Some buyers will add a sensor kit to their swivel gripper. Its small switching cam needs a seat on the turning part, in the gap between fixed housing and gripper head.

- Datum: a shoulder on the turning shaft, z 0; front −y.
- Shaft Ø48.9 above the shoulder.
- The head's underside is at z 3.5 and must bear on the shaft alone.
- The head is a Ø56 round here, with two ends 35 wide that reach out to x ±32. Nothing should stand out beyond the round.
- The fixed housing ends at z −0.5.
- Cam: flat back, two M2 screws 8 mm apart, facing −y.
- Load: only the cam's own weight and inertia.
- 500 a year, fitted to every unit.

The load is negligible, so the gap decides the shape. A ring turned from 6061-T6 and hard anodised to match its neighbours is enough.

It is 3.3 mm thick in a gap of 3.5. The remaining 0.2 mm keeps the head from resting on the ring instead of the shaft. The outside is Ø56, flush with the head's round, and the bore of Ø49 leaves a thin, even gap for adhesive on the Ø48.9 shaft. Screws through so slim a ring would take more room than they are worth.

A flat milled 27 mm from the axis gives the cam its seat. Two M2 threads go right through the wall at half height. The wall is about 2.8 mm thick there, or seven turns of thread.

The model, in FreeCAD:

```python
"""Cam ring. Its flat is a seat for the switching cam of the optional sensor kit."""

import FreeCAD as App
import Part
from FreeCAD import Vector

BREAK = 0.3

RING_D, RING_T, RING_FLAT, RING_HOLE_PITCH = 56, 3.3, 27, 8
RING_BORE = 49
RING_THREAD, RING_THREAD_LENGTH = 2, 4  # through the wall
Y = Vector(0, 1, 0)


def profile(points):
    """The face through (radius or x, z) points, in the XZ plane."""
    corners = [Vector(r, 0, z) for r, z in points]
    return Part.Face(Part.makePolygon(corners + corners[:1]))


outer, bore = RING_D / 2, RING_BORE / 2
ring = profile([
    (bore + BREAK, 0),
    (bore, BREAK),
    (bore, RING_T),
    (outer - BREAK, RING_T),
    (outer, RING_T - BREAK),
    (outer, BREAK),
    (outer - BREAK, 0),
]).revolve(Vector(0, 0, 0), Vector(0, 0, 1), 360)

# Flat
ring = ring.cut(Part.makeBox(RING_D + 2, RING_D, RING_T + 2,
                             Vector(-RING_D / 2 - 1, -RING_FLAT - RING_D, -1)))

# Threaded holes in the flat
for x in (RING_HOLE_PITCH / 2, -RING_HOLE_PITCH / 2):
    mouth = Vector(x, -RING_FLAT, RING_T / 2)
    ring = ring.cut(Part.makeCylinder(RING_THREAD / 2, RING_THREAD_LENGTH, mouth, Y))

result = ring
Part.show(result)
```
